- A sprung lever turns freely on a 12 mm shaft just behind a fixed steel plate. This part stops it from wandering forward along the shaft.
- Space between the lever's front face and the plate: 6 mm.
- The shaft passes the plate through a 12.3 mm hole. The lever's hub is 28 across.
- The lever swings 63° in under a tenth of a second, and must not bind.
- Only slight side thrust; light grease; indoor air, -25 to 40 °C.
- Quantity: 1,000 a year.

With hardly any load, this is a plain ring, and the cheapest way to it is to drill, bore and part it off free-cutting bar. Zinc keeps it from rusting.

Its length is 5.7 mm. In the 6 mm space this leaves 0.3 mm of play, so the lever is guided but never pinched.

The bore is 12.2 mm, loose enough to turn on the shaft. The outside is 20 mm: well over the plate's 12.3 mm hole, so the ring cannot enter it, and inside the lever's 28 mm hub. Both ends have chamfers of 0.3 mm, and it can go on either way round.

The part in CadQuery (millimetres):

```python
"""Opening collar. z runs forward along the shaft: the lever's front face is at z = 56, the plate's rear face at z = 62."""

import cadquery as cq

PLATE_GAP = 62
LEVER_T = 5
CHEEK_LAYERS = (33, 51)
NOSE_D = 12

start = CHEEK_LAYERS[1] + LEVER_T
end = PLATE_GAP - 0.3
d = 20
bore = NOSE_D + 0.2
edge = 0.3

result = (
    cq.Workplane("XY", origin=(0, 0, start))
    .circle(d / 2)
    .extrude(end - start)
    .edges("%CIRCLE")
    .chamfer(edge)
    .faces(">Z")
    .workplane()
    .hole(bore)
)
```
